A spring-applied brake in a servo motor has a magnet yoke at one end and a fixed friction plate at the other. Three of these parts hold the two apart, and so decide how far the armature between them can move.

- Between yoke and plate lie the armature, 2.8 mm thick, and a lined disc, 3.0 mm thick in all.
- The armature must have 0.20 to 0.25 mm of travel when new, without matching parts to each other.
- An M2.5 screw runs through each part and clamps the plate to the yoke. The screws stand on a 46.6 mm circle.
- The armature slides along these parts by three notches, 4.5 mm wide. It may turn by no more than 0.3° in all.
- Braking puts 0.9 N m on the armature, or about 13 N on each part.
- Quantity: 60,000 a year.

Length is what counts here: 2.8 + 3.0 + 0.2 gives 6.0 mm. Both ends are ground to it, because every error goes straight into the brake's travel. As 6.0 mm gives the least travel allowed, the length may err only upward: 6.00 to 6.02 mm. Armature and disc together must then measure 5.77 to 5.80 mm, which keeps the travel at 0.20 to 0.25 mm.

The outside is 4.4 mm. In a 4.5 mm notch that leaves 0.1 mm, which at 23.3 mm from the axis is 0.25° of turn, while the armature still slides freely. The bore is 2.6 mm, close round the M2.5 screw, so the screw keeps the spacer in place. The wall is then 0.9 mm and has 9.9 mm² of end face to carry the clamp force. The 13 N from the armature hardly loads it.

At 60,000 a year, turning would waste time and steel on a plain tube. A header extrudes a cup from low-carbon wire, the floor is pierced, and grinding finishes the ends.

The model, in FreeCAD:

```python
"""Brake spacer."""

import FreeCAD as App
import Part
from FreeCAD import Vector

BRAKE_GAP = 0.2
ARMATURE_T = 2.8
LINING_T = 1
CARRIER_T = 1
SPACER_D, SPACER_BORE = 4.4, 2.6
SPACER_L = BRAKE_GAP + ARMATURE_T + LINING_T + CARRIER_T + LINING_T

spacer = Part.makeCylinder(SPACER_D / 2, SPACER_L)
bore = Part.makeCylinder(SPACER_BORE / 2, SPACER_L)

result = spacer.cut(bore)
Part.show(result)
```
